Two hydraulic ports sit next to each other, both facing forward, 56 mm apart and at equal height, and oil has to pass from one to the other. Each takes a plain 10 mm tube, 12 mm deep, and is then crimped to hold and seal it. Measured from the tube's seats, an upright steel plate stands 44 mm ahead and reaches almost to the tubes' underside. The ports belong to two cylinders on a telescopic boom but move as one. Pressure reaches 210 bar and flow 5 L/min. The boom works in rain and is shaken on site floors. Production is 60 machines a year with one such link in each.

This is a U-turn in very little length. A hose could not bend so tightly, and with no movement between the ports none is needed, so I use 10 x 1.5 mm steel tube, bent cold.

The legs run 37 mm forward to the centre line of the cross piece. With half the tube's diameter the pipe ends at 42 mm, 2 mm short of the plate. A bend radius of 15 mm leaves each leg 22 mm of straight: 12 mm in the port and 10 mm outside it. Across the front, 26 mm stays straight between the bends.

The 1.5 mm wall sees 21 x 10 / 3 = 70 MPa at full pressure, which S235 carries with ease.

CAD program (FreeCAD, mm):

```python
"""Return pipe, placed as on the boom: x forward, z up. The tube's seats lie at x = 1234, y = 28 and -28, z = 162."""

import math
import FreeCAD as App
import Part
from FreeCAD import Vector

TELE_Y = 28
SOCKET = 12
PIPE_D, PIPE_WALL, PIPE_R, PIPE_V = 10, 1.5, 15, 162
FEED_PORTS = (295, 1222)
points = [Vector(FEED_PORTS[1] + SOCKET + du, s * TELE_Y, PIPE_V) for du, s in ((0, 1), (37, 1), (37, -1), (0, -1))]
d = PIPE_D
wall = PIPE_WALL

# Straight runs joined by quarter bends
edges = []
start = points[0]
for before, corner, after in zip(points, points[1:], points[2:]):
    u = (corner - before).normalize()
    v = (after - corner).normalize()
    bend_start = corner - u * PIPE_R
    bend_mid = corner + (v - u) * (PIPE_R * (1 - math.sqrt(0.5)))
    bend_end = corner + v * PIPE_R
    edges.append(Part.LineSegment(start, bend_start).toShape())
    edges.append(Part.Arc(bend_start, bend_mid, bend_end).toShape())
    start = bend_end
edges.append(Part.LineSegment(start, points[-1]).toShape())
path = Part.Wire(edges)


def rod(radius):
    profile = Part.Wire([Part.makeCircle(radius, points[0], points[1] - points[0])])
    return path.makePipeShell([profile], True, False)


line = rod(d / 2).cut(rod(d / 2 - wall))

result = line
Part.show(result)
```
